Dirt leaves our robot's floating brush head through a flat duct, and a flexible link must carry it to a fixed frame behind.

- Both ends have spigots, 58.4 mm wide and 13.4 mm high with 3.7 mm corners, round an opening of 56 × 11 mm.
- At rest the spigots face each other in line, centred 43.5 mm above the floor. The faces they stand on are 16.9 mm apart, and each spigot is 2.5 mm long.
- The head swings up by 8 degrees about a cross axis, which lies 40 mm ahead of its spigot's foot and 20 mm above the floor. The link must follow without holding the head up.
- The deck above is at 58.5 mm.
- Close under the link lies the head's round roof, which swings with the head. At rest it has a radius of 19 mm about a cross axis 3.5 mm ahead of the head's spigot's foot and 16 mm above the floor.

Inside, the pressure falls up to 5,000 Pa below the room's. Dust, hair and grit pass through all the time. Please plan for 100,000 a year.

As the head swings, its spigot moves about 4 mm away and 5 to 6 mm up. At the top edge the gap between the spigots grows from 11.9 to about 17.4 mm. A plain sleeve would have to stretch by almost half and would pull the head back down as the floor lifts it.

Two folds solve this. Each is 4.8 mm long and 3 mm deep. Their four flanks measure 15.4 mm along the surface but span only 9.6 mm, so 5.8 mm unfold before the rubber has to stretch.

Natural rubber suits the constant flexing. The wall is 1.5 mm at the cuffs and about 0.9 mm across the flanks. The folds do not help the long flat sides against suction. These are carried the short way, over the 11.9 mm between the spigots, and there the thin flanks are softer than a plain wall. With rubber of 2 MPa, each side sinks in by about 2 mm at 5,000 Pa. That leaves some 9 mm of the 13.2 mm between them, less than the duct's 11 mm, so try the first samples at full suction. The part is pressed between two slides and stripped off its core.

The cuffs are 0.1 mm tight all round for bonding to the spigots. The crests end at 54.6 mm, 3.9 mm under the deck. They flatten during the lift, and the link's end at the head then stands highest, at about 57.5 mm, which leaves 1 mm. Below, the crests clear the head's roof by 0.6 mm at rest; the one nearer the head may brush it lightly during the lift, so look for wear there.

CAD program (CadQuery, mm):

```python
"""Bellows."""

import cadquery as cq

PORT_X0 = -47
PORT_X1 = 9
PORT_Z0 = 38
PORT_Z1 = 49
CHIMNEY_Y = 23.5
SPIGOT_L = 2.5
SPIGOT_WALL = 1.2
INLET_Y = 4.7
INLET_T = 1.9
FOLD_PITCH, FOLD_DEPTH, BELLOWS_WALL = 4.8, 3, 1.5

ALONG_Y = "XZ"  # sketches in (x, z), heights along -y


def port_outline(grow):
    """The duct's opening, grown by so much all round, in (x, z)."""
    return (
        cq.Sketch()
        .rect(PORT_X1 - PORT_X0 + 2 * grow, PORT_Z1 - PORT_Z0 + 2 * grow)
        .vertices()
        .fillet(2.5 + grow)
    )


BELLOWS_Y = INLET_Y + INLET_T


def bellows_sections(wall):
    start, cuff = BELLOWS_Y + SPIGOT_L, SPIGOT_WALL - 0.1
    stations = [(BELLOWS_Y, cuff), *((start + k * FOLD_PITCH / 2, cuff + FOLD_DEPTH * (k % 2)) for k in range(5)), (CHIMNEY_Y, cuff)]
    x, z = (PORT_X0 + PORT_X1) / 2, (PORT_Z0 + PORT_Z1) / 2
    return [port_outline(grow + wall).moved(cq.Location(cq.Vector(x, z, -y))) for y, grow in stations]


def make_bellows():
    """Its cuffs are bonded to the two spigots; two folds let it follow the head's spigot, which moves about 7 mm. The floor is z = 0, and the head lies toward +y."""
    outside = cq.Workplane(ALONG_Y).placeSketch(*bellows_sections(BELLOWS_WALL)).loft(ruled=True)
    inside = cq.Workplane(ALONG_Y).placeSketch(*bellows_sections(0)).loft(ruled=True)
    return outside.cut(inside)


result = make_bellows()
```
